- This plate carries the slewing ring on top of a robot's welded base.
- Datum: ring axis and top face, angles from X.
- Below: a drum Ø560/510 and a pedestal Ø324/294, both with a hand hole at 90°, and eight 20 mm ribs between them, evenly spaced, the first at 22.5°.
- Above: the ring's foot, Ø367.7, with 18 M12 screws on Ø336, the first at 0°, that reach 22 mm below it.
- A 25 mm high switch dog on radius 271, with M6 screws at 150° and 170°.
- A Ø10 setting pin at radius 270, 205°.
- A Ø58.4 lubricating gear at radius 216 must drop out downward at 90°.
- Cables rise through the middle.
- Loads: 6.7 kN m tipping and 7 kN sideways from the gear teeth.
- 60 a year, in oily dust.

The ring needs a flat, round seat, and welding will pull any plate out of flat. So the deck is plasma-cut from 30 mm S235, welded into the base, and only then milled. Four Ø6.6 holes on Ø440 let the base be screwed down to the mill.

The seat is a recess of Ø368, 3 mm deep, which centres the ring's foot. It leaves 27 mm for the M12 threads, more than the 22 mm the screws reach. Tipping puts 4 × 6,700 / (18 × 0.336) = 4.4 kN on the worst screw, which is light for M12.

The Ø294 bore follows the pedestal's, so nothing narrows the way for the cables. A Ø66 hole at 90° lets the lubricating gear through with 3.8 mm to spare, and 2.95 mm beside the ring, whose foot stands 0.85 mm over the hole's edge. The pin's hole is reamed, and the dog's M6 threads are blind.

CAD program (build123d, mm):

```python
"""Deck. z = 0 is its underside; the top face, from which the brief measures, lies at z = 30."""

import math
from collections import namedtuple
from build123d import *

PITCH = {4: 0.7, 5: 0.8, 6: 1, 8: 1.25, 10: 1.5, 12: 1.75, 16: 2, 20: 2.5}  # ISO 261, coarse
CLEARANCE = {4: 4.5, 5: 5.5, 6: 6.6, 8: 9, 10: 11, 12: 13.5, 16: 17.5}  # ISO 273, medium
SINK = {4: 8, 5: 10, 6: 11, 8: 14, 10: 17.5, 12: 20}  # counterbores for ISO 4762
SLOT_PLAY = 3  # the second dowel of a pair stands in a slot that is so much longer than wide
UP = (Align.CENTER, Align.CENTER, Align.MIN)
DOWN = (Align.CENTER, Align.CENTER, Align.MAX)
Holes = namedtuple("Holes", "kind size depth places extra", defaults=[None])


def polar(radius, angle):
    return radius * math.cos(math.radians(angle)), radius * math.sin(math.radians(angle))


def circle(count, diameter, start=0):
    return [polar(diameter / 2, start + 360 * k / count) for k in range(count)]


def both(size, middle=0):
    return middle - size, middle + size


def mouths(points, z=0, way=1):
    """Places at height z that look up (1) or down (-1): where holes open and where screw heads bear."""
    return [Location((x, y, z), (0 if way > 0 else 180, 0, 0)) for x, y in points]


BASE_T = 30
DRUM_D = 560
PEDESTAL_D, PEDESTAL_T = 324, 15
PEDESTAL_BORE = PEDESTAL_D - 2 * PEDESTAL_T
DECK_T = 30
DECK_RECESS = 3
MODULE = 4
RING_TEETH = 96
OILER_TEETH = 12
RING_PILOT = 368
RING_OUTER_BOLTS = circle(18, 336)
OILER_ANGLE = 7 * 360 / RING_TEETH
OILER_AT = polar(MODULE * (RING_TEETH + OILER_TEETH) / 2, OILER_ANGLE)
DOG_R = 271
DOG_ANGLE = 160
DOG_ARC = 30
DOG_BOLTS = [polar(DOG_R, angle) for angle in both(DOG_ARC / 3)]
ZERO_PIN_AT = polar(270, 205)
DECK_THREADS = Holes("tap through", 12, DECK_T - DECK_RECESS, mouths(RING_OUTER_BOLTS, DECK_T - DECK_RECESS))
DECK_DOG_THREADS = Holes("tap", 6, 14, [Rot(0, 0, DOG_ANGLE) * p for p in mouths(DOG_BOLTS, DECK_T)])
DECK_VENTS, BASE_VENTS = (Holes("drill", CLEARANCE[6], t, mouths(circle(4, 440, 45), t)) for t in (DECK_T, BASE_T))  # the welded base is screwed to the mill through them
DECK_ZERO = Holes("ream", 10, DECK_T, mouths([ZERO_PIN_AT], DECK_T))
DECK_TRAP, DECK_TRAP_AT = 66, polar(math.hypot(*OILER_AT), 90)  # with the oiler slewed over this hole, its axle and gear drop into the hand hole's bay


def holes(*patterns):
    """Cuts patterns of holes in the part that is being built. A blind thread is drilled two pitches deeper."""
    for h in patterns:
        if h.kind == "slot":
            with BuildSketch(*[Plane(p) for p in h.places]) as slot:
                SlotOverall(h.size + SLOT_PLAY, h.size)
            extrude(slot.sketch, amount=-h.depth, mode=Mode.SUBTRACT)
            continue
        with Locations(*h.places):
            if h.kind == "sunk":
                Cylinder(SINK[h.size] / 2, h.extra, align=DOWN, mode=Mode.SUBTRACT)
            if h.kind == "tap":
                pitch = h.extra or PITCH[h.size]
                Cylinder(tap_drill(h) / 2, h.depth + 2 * pitch, align=DOWN, mode=Mode.SUBTRACT)
            Cylinder((CLEARANCE[h.size] if h.kind in ("clear", "sunk") else h.size) / 2, h.depth, align=DOWN, mode=Mode.SUBTRACT)


def tap_drill(h):
    return round((h.size - (h.extra or PITCH[h.size])) * 20) / 20


def tube(outside, inside, length):
    with BuildPart() as part:
        Cylinder(outside / 2, length, align=UP)
        Hole(inside / 2)
    return part.part


with BuildPart() as deck:
    add(tube(DRUM_D, PEDESTAL_BORE, DECK_T))
    with Locations(DECK_TRAP_AT):
        Hole(DECK_TRAP / 2)
    holes(Holes("drill", RING_PILOT, DECK_RECESS, mouths([(0, 0)], DECK_T)), DECK_THREADS, DECK_DOG_THREADS, DECK_ZERO, DECK_VENTS)

result = deck.part
```
